Please design the short shaft that links a spur gear to a mitre gear in the robot's wrist head. Two go into each robot, so we need 800 a year, all to one drawing.

The datum is the flange face of the bearing sleeve, positive toward the mitre gear:

- spur gear, bore 17, hub from −27 to −2 mm;
- ball bearings 17 × 40 × 17.5, from −2 to 15.5 and from 33.5 to 51;
- mitre gear, bore 15, rear face at 62, front near 82, with a 1 mm shim behind it.

The harder-worked of the two carries 40 Nm at peak, in both directions. The mitre teeth then push with 1.9 kN at a radius of 21 mm. The shaft runs in oil. The spur gear must come off without disturbing the bearings.

Everything on this shaft sits at a fixed place, so its steps do the locating. It is 111 mm long, turned from both ends in 42CrMo4, with all seats ground.

A 21 mm collar between 15.5 and 33.5 mm keeps the two bearings apart. The 17 mm seat runs on to 61 mm, where the step down to 15 mm stops the shim and sets the mitre gear. The mitre seat is 18 mm long.

A grinding wheel can't leave square corners. At the collar a radius of 0.3 mm clears the bearings' own corners. At 61 mm the same radius would hold the shim, whose bore is 15.1 mm, about 0.15 mm off its step, so an undercut 1 mm wide and 0.2 mm deep runs under the shim.

Both gears have keys, since 40 Nm reverses. The mitre gear's key slot is 3 mm deep and leaves a 12 mm core. There the shear stress is about 118 MPa. The teeth's push of 1.9 kN acts about 17 mm beyond the gear's rear face and adds some 190 MPa of bending. Together they make an equivalent stress of about 280 MPa, well within tempered 42CrMo4, which yields at about 750 MPa. The undercut leaves 14.6 mm, where the same sum gives about 160 MPa.

The spur gear goes on from the other end against the bearing. A circlip in a groove behind it holds it, so it can be removed with the bearings in place.

The part in CadQuery (millimetres):

```python
"""Cross shaft."""

import cadquery as cq

PRESS = 0.02
SEAT = 0.01
SLIP = 0.04
SHIM = 1
LEAD = 0.5
CORNER = 0.3  # radius that the grinding wheel leaves at the collar
UNDERCUT = (1, 0.2)  # width and depth, under the shim
KEYS = {15: (5, 3, 14), 17: (5, 3, 22)}  # DIN 6885, by shaft: width, depth, length
CLIPS = {17: (16.2, 1)}  # DIN 471: groove, thickness
BEARINGS = {"3203": (17, 40, 17.5)}
SMALL_MITRE = {"back": 38, "key": 10}
MITRE_SEAT = 18
GEAR_FLOOR = -100
SLEEVE_BEARINGS = (-2, 33.5)
SIDE_GEAR = -27


def key_slot(shaft, middle):
    """The cutter for a keyway on the +X side, square to its full length."""
    shoulder = 2.2
    width, depth, length = KEYS[shaft]
    return (
        cq.Workplane("YZ", origin=(shaft / 2 - depth, 0, middle))
        .slot2D(length + width, width, 90)
        .extrude(depth + shoulder)
    )


CROSS_KEYS = {17: SIDE_GEAR + KEYS[17][2] / 2 + 0.5, 15: SMALL_MITRE["key"] - GEAR_FLOOR - SMALL_MITRE["back"]}

mitre = -GEAR_FLOOR - SMALL_MITRE["back"]
start, end = SIDE_GEAR - 4, mitre + MITRE_SEAT
groove, thickness = CLIPS[17]
groove_start = SIDE_GEAR - thickness - 0.1
collar_start, collar_end = SLEEVE_BEARINGS[0] + BEARINGS["3203"][2], SLEEVE_BEARINGS[1]
step = mitre - SHIM

clip_end = (17 - SLIP) / 2
journal = (17 + SEAT) / 2
collar = 21 / 2
mitre_end = (15 + PRESS) / 2
floor = mitre_end - UNDERCUT[1]

shaft = (
    cq.Workplane("XZ")
    .polyline([
        (0, start),
        (clip_end - LEAD, start),
        (clip_end, start + LEAD),
        (clip_end, groove_start),
        (groove / 2, groove_start),
        (groove / 2, SIDE_GEAR),
        (journal, SIDE_GEAR),
        (journal, collar_start),
        (collar - LEAD, collar_start),
        (collar, collar_start + LEAD),
        (collar, collar_end - LEAD),
        (collar - LEAD, collar_end),
        (journal, collar_end),
        (journal, step - LEAD),
        (journal - LEAD, step),
        (floor, step),
        (floor, step + UNDERCUT[0]),
        (mitre_end, step + UNDERCUT[0]),
        (mitre_end, end - LEAD),
        (mitre_end - LEAD, end),
        (0, end),
    ])
    .close()
    .revolve(360, (0, 0, 0), (0, 1, 0))
)

shaft = (
    shaft.edges("%CIRCLE")
    .filter(lambda e: 0 < e.Center().z < collar_end + 1 and abs(e.radius() - journal) < 0.001)
    .fillet(CORNER)
)

for size, middle in CROSS_KEYS.items():
    shaft = shaft.cut(key_slot(size, middle))

result = shaft
```
